The thrust of a lead screw must pass from the end of its thread into a plain bush without spoiling the bush's soft face.
- Screw: a journal of 7.96 mm. The shoulder is the cut end of a four-start thread, 12 mm over the crests and 8.5 mm at the root, so it bears in four patches. A small radius lies at its foot.
- Bush: a PTFE-lined flange, 8 mm inside and 15 mm outside, square to the axis.
- The shoulder can be placed 2.5 to 4 mm from the flange to suit the part.
- Load: 515 N running at 77 rpm, and up to 1,030 N, more slowly, before the motor's current is cut off; an estimated 2.7 kN for an instant at the end stops.
- In an overrun, a nylon ring of 13 mm inside and 21 mm outside may strike the part's thread side.
- It is fitted by hand, with no pressing through the bush.
- Greased, in the open. Quantity: 15,000 a year.

Four thread ends bearing straight on PTFE would cut it. Their patches come to roughly 25 mm², so 1,030 N is about 40 MPa with sharp edges. A flat ring between them spreads the load over the bush's whole flange: from 8.6 to 15 mm diameter is 119 mm², or 8.7 MPa.

The ring is phosphor bronze, which takes the patches' pressure and doesn't rust. It is a plain disc, so it is blanked from strip about 3 mm thick, and only the bore is reamed. The bore is 8.00 mm, a slip fit with 0.04 mm of play. The ring needs no fixing, because shoulder and bush hold it captive.

Both mouths of the bore have a 0.3 mm chamfer, which clears the radius at the shoulder and lets the ring go on either way round. The outside is 17.5 mm: it covers the bush's flange all round and gives the nylon ring a band 2.2 mm wide to land on.

The part in build123d (millimetres):

```python
"""Thrust collar."""

from build123d import *

JOURNAL_D = 8
COLLAR_D, COLLAR_T = 17.5, 3.04  # a slip fit on the journal, captive between the thread's shoulder and the PTFE face of the hub's bush
COLLAR_CHAMFER = 0.3  # on both mouths of its bore, clear of the radius at the shoulder
UP = (Align.CENTER, Align.CENTER, Align.MIN)

with BuildPart() as collar:
    Cylinder(COLLAR_D / 2, COLLAR_T, align=UP)
    Hole(JOURNAL_D / 2)
    chamfer(collar.edges().filter_by(GeomType.CIRCLE).sort_by(SortBy.RADIUS)[:2], COLLAR_CHAMFER)

result = collar.part
```
